- Closes the right end of a long sheet-steel housing and carries an emergency stop button.
- Datum: the housing's top outer corner, seen from its end. The housing is 105 mm wide and 200 mm high, of 1.5 mm sheet with 3 mm outer bend radii. Its outer wall ends 170 mm below the datum; there the sheet steps in, and runs on to the bottom as a flange against the rail, 18.5 to 20 mm inward. The inner side is open below a lip 17 mm deep.
- The end plate of a frame rail passes out through this face. It fills the space from 21 to 79 mm inward of the datum, and from 120 mm below the datum to the bottom.
- Button: a keyed 22 mm device with a 36 mm bezel. Its contact block reaches 18 mm behind the plate and is 29 mm across.
- Behind, a screw head 10 mm across stands 17.5 mm from the plate's inner face, 52 mm inward and 56 mm below the datum.
- Load: a hard push by hand.
- 200 a year.

The plate follows the housing's end: 105 x 200 mm with 3 mm corners, in 1.5 mm DC01 so that it can be welded to the housing and painted with it.

The rail's end takes up most of the lower part. I cut that away up to 119 mm below the top, which leaves 1 mm over the rail's end plate. The cut runs on to the inner edge, so that no loose tongue is left there. A strip 20 mm wide stays on the outer side and closes the housing down to its step. The strip's last 30 mm cover the end of the recess under the step, and are welded to the flange.

The button goes as high as its bezel sensibly allows: 25 mm below the top and 52 mm inward. The contact block then ends 39.5 mm down, well above the screw head, which starts at 51 mm. Level with that screw, the 18 mm deep block would strike it at 17.5 mm.

The hole is 22.5 mm with a 3.2 mm key notch at the top, so the button cannot turn. It is all one laser-cut blank with no bends.

The part in CadQuery (millimetres):

```python
"""Right button plate.

The origin is the middle of the outer face; x points outward, y up and z into the housing.
The housing's top outer corner lies at (52.5, 100).
"""

import cadquery as cq

FRAME_D = 1320
DECK_Z = 850
FACE_Y = FRAME_D / 2
DEVICE_HOLE, DEVICE_NOTCH = 22.5, (3.2, 13)  # 22 mm devices to IEC 60947-5-1; the key notch's width, and its end from the centre
SKIN_T = 1.5
HOUSING_H = 200
HOUSING_OUT = 20
HOUSING_IN = 85
TOP_SCREW_Y = FACE_Y + (HOUSING_OUT - HOUSING_IN) / 2
BUTTON_Y, BUTTON_Z = 628, 1025  # an emergency stop in each end of the front housing, for the press and the dryer
TAKE_UP_PLATE = (58, 80, 15)


def device_hole(x, y):
    """The keyed hole of a 22 mm device, in a plate that lies on z = 0."""
    wide, reach = DEVICE_NOTCH
    hole = cq.Workplane("XY").center(x, y).circle(DEVICE_HOLE / 2).extrude(SKIN_T)
    notch = cq.Workplane("XY").center(x, y + reach / 2).rect(wide, reach).extrude(SKIN_T)
    return hole.union(notch)


def flat_plate(w, h, t, corner=2):
    return cq.Workplane("XY").rect(w, h).extrude(t).edges("|Z").fillet(corner)


END_PLATE_Y = TOP_SCREW_Y  # the middle of the right end plate; its x points outward


def make_right_end_plate():
    plate = flat_plate(HOUSING_OUT + HOUSING_IN, HOUSING_H, SKIN_T, 2 * SKIN_T)
    right, top = FACE_Y - END_PLATE_Y, TAKE_UP_PLATE[1] + 1 - HOUSING_H / 2
    passage = (  # the take-up plate passes
        cq.Workplane("XY")
        .box(HOUSING_IN, HOUSING_H, SKIN_T, centered=False)
        .translate((right - HOUSING_IN, top - HOUSING_H, 0))
    )
    return plate.cut(passage)


blank = make_right_end_plate()

result = blank.cut(device_hole(BUTTON_Y - END_PLATE_Y, BUTTON_Z - DECK_Z - HOUSING_H / 2))
```
